At the foot of a palletizer's lifting screw a belt pulley turns within reach of hands. This part covers it and keeps the bearing above it in place. Heights are from the bearing block's top face, other sizes from the screw's axis.

- Block: 132 mm wide, from 37 mm behind the axis to 42 ahead. Two M5 threads 16 mm ahead, 38 to each side.
- Bearing: 62 mm outside, in the block. It floats, and may rise to the top face but no further.
- Screw: 40 mm, passing up through the part, which must come off with the screw in place.
- Pulley: 119 mm across, from 24 to 60 mm down. The belt leaves to the rear.
- Floor: 77 mm down.
- Column: its face stands 39 mm behind the axis, with a slot for the belt 164 mm wide, from 21 mm down to the floor.
- Buffers stand 73 mm out at each side.
- The lowered carriage comes within 8 mm of the top face.

One piece of 1.5 mm DC01 sheet is cut and folded into a lid with three skirts and two ears. The rear stays open for the belt.

The lid lies on the block under two M5 button screws, so lid and heads stay within the carriage's 8 mm. A 44 mm slot, open to the rear, lets it slide on from the front around the 40 mm screw. The slot is narrower than the 62 mm bearing, so the lid's edge also stops the bearing's outer ring.

The skirts reach down to 0.5 mm above the floor, which leaves no gap for a finger beneath them. The sides stand 71 mm out. That clears the block by 3.5 mm inside and the buffers by 2 mm outside. The front clears the pulley by about 5 mm. The corners between the skirts are left open, so nothing has to be welded.

The column's slot is 164 mm wide and the skirts stand 142 mm apart, so plain rear edges would leave an 11 mm gap on each side, where a finger can reach the running belt. Wider skirts would meet the buffers, but these begin 7 mm ahead of the axis. The rear edge of each side skirt is therefore folded outward into an ear, 2 mm in front of the column's face. The ears reach 81 mm out. That is 1 mm short of the slot's edge, which keeps them off the weld at the column's foot and leaves a gap of about 2 mm.

The limit switches' two leads, 4 mm thick, enter the column through the slot on one side. The ear there ends 10 mm above the skirt's lower edge, and the leads pass beneath it. With both in place, no gap of more than 5 mm stays around them.

The ears can't pass between the buffers, which are 50 mm high. With the carriage raised, the guard is slid on above them and then lowered onto the block. The leads are laid under their ear last, and are held aside when the guard comes off.

The part in build123d (millimetres):

```python
"""Belt guard, drawn upside down. The lid's outside lies on z = 0, which is 1.5 mm above the block's top face, and the skirts rise from its front and sides. x runs forward from the screw's axis."""

from build123d import *

CLEAR = {3: 3.4, 4: 4.5, 5: 5.5, 6: 6.6, 8: 9, 10: 11, 12: 13.5, 14: 15.5}
SCREW_D = 40
STEADY_LID = (16, 38)
SKIRT_T, SKIRT_X, SKIRT_W, SKIRT_H, SKIRT_BACK = 1.5, 66, 142, 78, 37  # belt guard
EAR_OUT, EAR_FROM, LEAD_ROOM = 81, 6, 10  # the ears' reach from the screw's axis, their start clear of the lid's fold, and the room for the switches' leads


def channel_section(width, leg, t, bend, plane=Plane.YZ):
    """A folded channel: its web lies on the sketch's x axis, its legs rise."""
    with BuildSketch(plane) as sketch:
        with Locations((0, leg)):
            RectangleRounded(width, 2 * leg, bend + t)
            RectangleRounded(width - 2 * t, 2 * (leg - t), bend, mode=Mode.SUBTRACT)
            Rectangle(width, leg, align=(Align.CENTER, Align.MIN), mode=Mode.SUBTRACT)
    return sketch.sketch


LID_SCREWS = [(STEADY_LID[0], s * STEADY_LID[1]) for s in (-1, 1)]
SKIRT_TAB, SKIRT_END, SKIRT_SLOT = SKIRT_W - 8 * SKIRT_T, SKIRT_X - 4 * SKIRT_T, SCREW_D + 4


def fold_section(x, height, t):
    """A square fold of radius t and its leg, whose outside stands at x."""
    way = 1 if x > 0 else -1
    with BuildSketch(Plane.XZ) as sketch:
        with Locations((x - way * 2 * t, 2 * t)):
            Circle(2 * t)
            Circle(t, mode=Mode.SUBTRACT)
        with Locations((x - way * t, t)):
            Rectangle(2 * t, 2 * t, mode=Mode.INTERSECT)
        with Locations((x - way * t / 2, 2 * t)):
            Rectangle(t, height - 2 * t, align=(Align.CENTER, Align.MIN))
    return sketch.sketch


with BuildPart() as guard:
    with Locations((-SKIRT_BACK, 0)):
        Box(SKIRT_BACK + SKIRT_X - 2 * SKIRT_T, SKIRT_TAB, SKIRT_T, align=(Align.MIN, Align.CENTER, Align.MIN))
    extrude(channel_section(SKIRT_W, SKIRT_H, SKIRT_T, SKIRT_T, Plane.YZ.offset(-SKIRT_BACK)), SKIRT_BACK + SKIRT_END)
    extrude(fold_section(SKIRT_X, SKIRT_H, SKIRT_T), SKIRT_TAB / 2, both=True)
    with Locations((-SKIRT_BACK, 0, 2 * SKIRT_T)):  # the side skirts end where the ears' folds begin
        Box(2 * SKIRT_T, 2 * EAR_OUT, SKIRT_H, align=(Align.MIN, Align.CENTER, Align.MIN), mode=Mode.SUBTRACT)
    for side, end in ((-1, SKIRT_H - LEAD_ROOM), (1, SKIRT_H)):  # ears close the column's slot beside the belt; the leads pass the one at -y
        ear = fold_section(-SKIRT_BACK, EAR_OUT - SKIRT_W / 2 + SKIRT_T, SKIRT_T)
        extrude(Pos(0, side * (SKIRT_W / 2 - SKIRT_T), (EAR_FROM + end) / 2) * Rot(-90 * side, 0, 0) * ear, (end - EAR_FROM) / 2, both=True)
    with BuildSketch():  # slides round the ball screw
        with Locations((-SKIRT_BACK, 0)):
            SlotCenterToCenter(2 * SKIRT_BACK, SKIRT_SLOT)
    extrude(amount=SKIRT_T, mode=Mode.SUBTRACT)
    with Locations(LID_SCREWS):
        Hole(CLEAR[5] / 2)

result = guard.part
```
